Design the lid that keeps media, dripping through the incubator's shaker table, off the drive in the tray below.

Datum: the tray's centre line and front plane; positions are x, distance back.
- It lies on flanges 0 to 27 and 334 to 352 mm back, on M4 screws at (0 and ±190, 19) and (±150, 342).
- Tray walls inside: x ±264, flaring at 45° from 3 mm below the lid's seat to ±267 at the seat, with drains beside them.
- Lock cams turn in the front corners, up to 7 mm back.
- Three crank pins, 15 mm thick, circle at 12.5 mm radius round (0, 228.5) and (±150, 108.5).
- Above the seat 11 mm is free, 7 mm within 40 mm of those axes; a bar's lip covers the front flange.
- An electrical plug sits below, on the tray's rear wall.

A flask holds 230 ml. Users must see a 170 mm draw; the cabinet's front is then 124 mm back. 100 °C, ethanol, 600 a year.

The pins sweep a circle of 2 × (12.5 + 7.5) = 40 mm, so each gets a 44 mm hole with a raised rim. One spilt flask spread over the lid is 230 000/(526 × 341) = 1.3 mm deep, and the rims are 3.5 mm high. They also stay under the 7 mm limit.

The lid is 526 mm wide, which leaves 4 mm at each side wall for liquid to run off to the drains. At the back an 8 mm upstand keeps it from the plug. The front edge starts 11 mm back, 4 mm behind the cams.

Two shallow lines, 30 x 2 mm, lie 124 mm back near the sides. They come level with the cabinet's front at the 170 mm draw.

It is 0.91 mm stainless 304, which takes heat, media and ethanol uncoated. A turret punch cuts the holes, raises the rims and marks the lines; one fold makes the upstand.

The model, in CadQuery:

```python
"""Tray cover. y runs back from 112 mm in front of the tray's front plane; z = 0 is the seat on the flanges."""

from itertools import product as grid
import cadquery as cq

THIN = 0.91
STOUT = 1.52
CLEAR = 4.5
DOOR_D = 56
DOOR_GAP = 10
FRONT = DOOR_D + DOOR_GAP
TABLE_Y = 293
THROW = 12.5  # half the 25 orbit
TRAY_X = 265.5
TRAY_FRONT = 112
TRAY_BACK = 464
DRAWN, RIM_H, COVER_HOLE = 170, 3.5, 44  # the safe draw, and the rims that keep spills from the cranks
COVER_X, RIM_D, LINE = TRAY_X - STOUT - 1, COVER_HOLE + 4, (30, 2)
DRAW_LINES = [(s * (COVER_X - 18), FRONT + DRAWN) for s in (-1, 1)]  # level with the case's front at the safe draw
TRAY_SCREWS = [*grid((-190, 0, 190), (131,)), *grid((-150, 150), (TRAY_BACK - 10,))]
CAM_T = 7
CAM_Y = TRAY_FRONT
SIDE_Y = CAM_Y + CAM_T + 4
PINS = [(0, 60), (-150, -60), (150, -60)]  # from the table's middle; the first is driven
CRANK_Y = TABLE_Y - THROW


def holes(places, d):
    """Cutters for through holes along z."""
    return cq.Workplane("XY").pushPoints(places).circle(d / 2).extrude(10, both=True)


def moved(places, by):
    return [(x + by[0], y + by[1]) for x, y in places]


def cover_sheet():
    """Spills run off its sides, to the tray's drains; the upstand keeps them from the plug."""
    return (
        cq.Workplane("YZ")
        .moveTo(SIDE_Y, 0)
        .lineTo(TRAY_BACK - 2 * THIN, 0)
        .tangentArcPoint((2 * THIN, 2 * THIN))
        .lineTo(TRAY_BACK, 8)
        .lineTo(TRAY_BACK - THIN, 8)
        .lineTo(TRAY_BACK - THIN, 2 * THIN)
        .tangentArcPoint((-THIN, -THIN))
        .lineTo(SIDE_Y, THIN)
        .close()
        .extrude(COVER_X, both=True)
    )


AXLES = moved(PINS, (0, CRANK_Y))

cone = cq.Solid.makeCone(RIM_D / 2 + RIM_H, RIM_D / 2, RIM_H)
rims = cq.Workplane("XY").pushPoints(AXLES).eachpoint(lambda loc: cone.moved(loc), True)
lines = cq.Workplane("XY", origin=(0, 0, THIN)).pushPoints(DRAW_LINES).rect(*LINE).extrude(-0.2)

result = (
    cover_sheet()
    .union(rims.translate((0, 0, THIN)))
    .cut(rims)
    .cut(holes(AXLES, COVER_HOLE))
    .cut(holes(TRAY_SCREWS, CLEAR))
    .cut(lines)
)
```
